Users of a packable glider fix its tail boom by hand with this part. The boom is a 10 mm tube. A nylon socket on the pod carries an M14 x 1 thread that begins at its rear face and runs 5.2 mm forward; a flange stands 6.8 mm forward of that face. On the boom sits a glued collar, 12.5 mm across and 3 mm long, which has to be drawn against the socket's face and held there. The most that pulls the boom out is the elevator servo's 14 N. It has to start by hand in a cold field and stay with the tail when taken off. We need 10,000 a year.

A threaded cap with a lip does this: the lip pulls on the collar's rear, and the thread pulls on the socket. The lip is 1.4 mm thick with a 10.4 mm hole, so the ring slides along the boom but can't pass the collar.

The skirt reaches 6.3 mm forward of the socket's face, over the whole thread. It stops 0.5 mm short of the flange, so the ring tightens on the collar and not on the flange. About five turns engage, and 14 N is nothing to them. Fingers set the size: 17.6 mm across, with twelve shallow grooves for grip.

It is nylon, moulded with a plain bore and then tapped 7.6 mm deep in a jig. At this volume that avoids a mould with an unscrewing core. The untapped end gives the tap its run-out.

The model, in build123d:

```python
"""Boom ring. Along z from its open end."""

from build123d import *

ADD = Mode.ADD
CUT = Mode.SUBTRACT
ON_BASE = (Align.CENTER, Align.CENTER, Align.MIN)
PLAY = 0.1  # a side, where one moulding slides into another
DRAFT = 0.6
BOOM_D = 10
RING_THREAD, RING_PITCH = 14, 1  # cut after moulding
RING_D, RING_X, RING_LIP, RING_RIBS, RING_TAPPED = 17.6, (306.3, 317), 1.4, 12, 7.6


def rod(start, end, d, mode=ADD):
    run = Vector(end) - Vector(start)
    with Locations(Plane(origin=start, z_dir=run)):
        return Cylinder(d / 2, run.length, align=ON_BASE, mode=mode)


def only(part):
    """The one solid that a builder holds."""
    (solid,) = part.solids()
    return solid


tapped = True

length = RING_X[1] - RING_X[0]
with BuildPart() as ring:
    with BuildSketch():
        Circle(RING_D / 2)
        with PolarLocations(RING_D / 2 + 1, RING_RIBS, 180 / RING_RIBS):
            Circle(1.5, mode=CUT)
    extrude(amount=length, taper=DRAFT)
    with BuildSketch():
        Circle((RING_THREAD - RING_PITCH) / 2)
    extrude(amount=length - RING_LIP, taper=DRAFT, mode=CUT)
    Hole(BOOM_D / 2 + 2 * PLAY)
    if tapped:
        rod((0, 0, 0), (0, 0, RING_TAPPED), RING_THREAD, CUT)  # M14 x 1

result = only(ring)
```
